Grease from a robot joint's gear must not reach the motor right behind it. Design the barrier. It stands still while a Ø30 shaft turns in it at 3,030 rpm.

Take z = 0 at the gear's rear face, positive toward the motor. The gear's cup, which stands still too, opens here: it is Ø62.5 inside, and the flat face round it lies at z = -1. The motor's windings begin at z = +1 and reach out to radius 40; its iron core begins at z = +4. The housing has an Ø85.06 bore from z = 0 onward, shared with the motor.

Use a standard 30 x 37 x 4 mm lip seal. The space inside the cup is free for at least 10 mm.

There is no load beyond the seal's drag and some splashed grease. The barrier stays in for the joint's life. 600 a year.

Only 2 mm separates gear and windings, and the seal alone is 4 mm wide, so the seal has to move into the gear's cup. The barrier becomes a thin disc with a hub on one side and a skirt on the other.

The disc is 0.8 mm thick, with 0.5 mm of air to the gear and 0.7 mm to the windings. It only holds back grease, so it needs no more strength. The hub stands 5 mm out from the disc into the cup, Ø40 outside with a 1.5 mm wall, and a lip behind the seal sets its depth.

The skirt is Ø85, which leaves a thin film for adhesive in the housing's bore. It runs back to the motor's core at z = +4 and passes 1 mm outside the windings. Bonding it there also closes the joint without an O-ring, for which there is no room.

Seal seat and skirt must run true to each other, so it is turned, from both ends, in 6061. Pressed sheet would need a tool and still have to be bored for the seal.

The part in CadQuery (millimetres):

```python
"""Medium grease wall. z points toward the motor, as in the brief, but the gear's rear face lies at z = 50 here."""

import math
import cadquery as cq

WINDING_GAP = 1
GREASE_WALL, GREASE_RIM, GREASE_GAP, INPUT_SEAL = 0.8, 1.5, 0.5, (7, 4)  # the seal: outside less bore, and width

back, gear_length = 16, 34
stator, end_turns, journal = 85, 3, 25

shoulder = back + gear_length
stack_from = shoulder + WINDING_GAP + end_turns
seal_land = journal + 5


def broken(points):
    """The corners of a profile; (r, z, c) is a corner with a chamfer c."""
    corners = []
    for before, point, after in zip(points[-1:] + points[:-1], points, points[1:] + points[:1]):
        for other in (before, after) if len(point) > 2 else (None,):
            share = point[2] / math.dist(point[:2], other[:2]) if other else 0
            corners.append(tuple(a + share * (b - a) for a, b in zip(point[:2], other or point)))
    return corners


def grease_wall_profile():
    """Shuts the gear's grease off from the motor: the skirt is bonded in the housing's bore, in front of the stator, and the hub carries a lip seal inside the flexspline."""
    skirt, seat, face = stator / 2, (seal_land + INPUT_SEAL[0]) / 2, shoulder - GREASE_GAP
    mouth = face - 1 - INPUT_SEAL[1]
    return [(seat, mouth, 0.4), (seat + GREASE_RIM, mouth), (seat + GREASE_RIM, face), (skirt, face), (skirt, stack_from, 0.4), (skirt - GREASE_RIM, stack_from),
            (skirt - GREASE_RIM, face + GREASE_WALL), (seat - 2, face + GREASE_WALL), (seat - 2, mouth + INPUT_SEAL[1]), (seat, mouth + INPUT_SEAL[1])]


profile = grease_wall_profile()

result = cq.Workplane("XZ").polyline(broken(profile)).close().revolve(360, (0, 0, 0), (0, 1, 0))
```
